While a microplate of up to 250 g is read, a small lever in the aluminium drawer must press its free corner toward fixed posts on the two far sides; with the drawer fully out it must stand clear, so that the plate lifts out freely. From the lever's 4 mm pivot, in mm with x outward along the drawer and y to the rear, the seated plate's corner lies at 11.4/-10.4, rounded 3.2; a spring runs from a 3 mm pin pressed into the lever, at -9/-14.5 with the drawer out, to an anchor at 19/-16.3, and pulls 2 N with the plate gripped; with the drawer out, the door frame's face stands at x -6, between y -20.6 and -25.6. The carriage limits the lever at x -14, and pocket roof and washer leave it 5.2 mm of height. It works dry at 37 °C, meets 70% ethanol, and 1,200 are made yearly.

The lever rubs on aluminium, on the door frame and on the plate without grease, so it is acetal, which slides dry and withstands ethanol. All its working faces lie in one outline, so it is laser-cut from 5 mm sheet. Extruded acetal sheet is sold over its nominal thickness, commonly by 0.2 mm or more, and would jam in the 5.2 mm, so it is first planed to 5.0 +0/-0.1 mm. That leaves 0.2 to 0.3 mm of play between washer and roof.

A slanted face meets the plate's corner and pushes it toward both sets of posts at once. The spring acts about 15.7 mm from the pivot and the corner about 16 mm, so the plate feels 2 x 15.7 / 16 = 2.0 N. Sliding 250 g at a friction of 0.3 takes 0.7 N.

A heel reaches out to y -23.2. With the drawer out it lies on the door frame and holds the slanted face 2 mm off the seated plate, so no second actuator is needed.

The holes are drilled in a jig because both are fits: 4.1 mm turns on the pivot, and 2.95 mm grips the spring's pin.

The part in build123d (millimetres):

```python
"""Plate pusher. Its slanted face pushes the plate's corner toward the posts with 2 N. With the drawer out, its heel lies on the door frame and holds it 2 clear.
The origin is the middle of the drawer's plate nest, level with the lever's underside; the pivot, from which the brief measures, is at PUSHER_AT."""

from build123d import *

NEST_X = 510
PUSHER_AT = (-75, -32)
PUSHER_T = 5
PUSHER_PIN = (-84, -46.5)
PUSHER_HOLES = (4.1, 2.95)
HEEL_Y = -55.2
CHAMBER_X = (79, 429)
END_T = 8
CUT = Mode.SUBTRACT
LOW = (Align.CENTER, Align.CENTER, Align.MIN)
Z = Vector(0, 0, 1)
INNER_X = (CHAMBER_X[0] + END_T, CHAMBER_X[1] - END_T)
TAIL, HEEL_X = INNER_X[1] - NEST_X, CHAMBER_X[1] - NEST_X


def disc(d, z0, z1, points=((0, 0),), mode=Mode.ADD):
    with Locations(*[(x, y, z0) for x, y in points]):
        Cylinder(d / 2, z1 - z0, align=LOW, mode=mode)


def pusher_outline():
    with BuildSketch() as outline:
        Polygon((-79.5, -27.5), (TAIL + 1, -46), (HEEL_X - 4, HEEL_Y), (HEEL_X, HEEL_Y), (HEEL_X, -47), (-60, -47), (-70.5, -36.5), (-70.5, -27.5), align=None)
        fillet(outline.vertices(), 1)
    return outline.sketch


with BuildPart() as part:
    extrude(pusher_outline(), PUSHER_T, Z)
    for d, point in zip(PUSHER_HOLES, (PUSHER_AT, PUSHER_PIN)):
        disc(d, 0, PUSHER_T, [point], CUT)

result = part.part
```
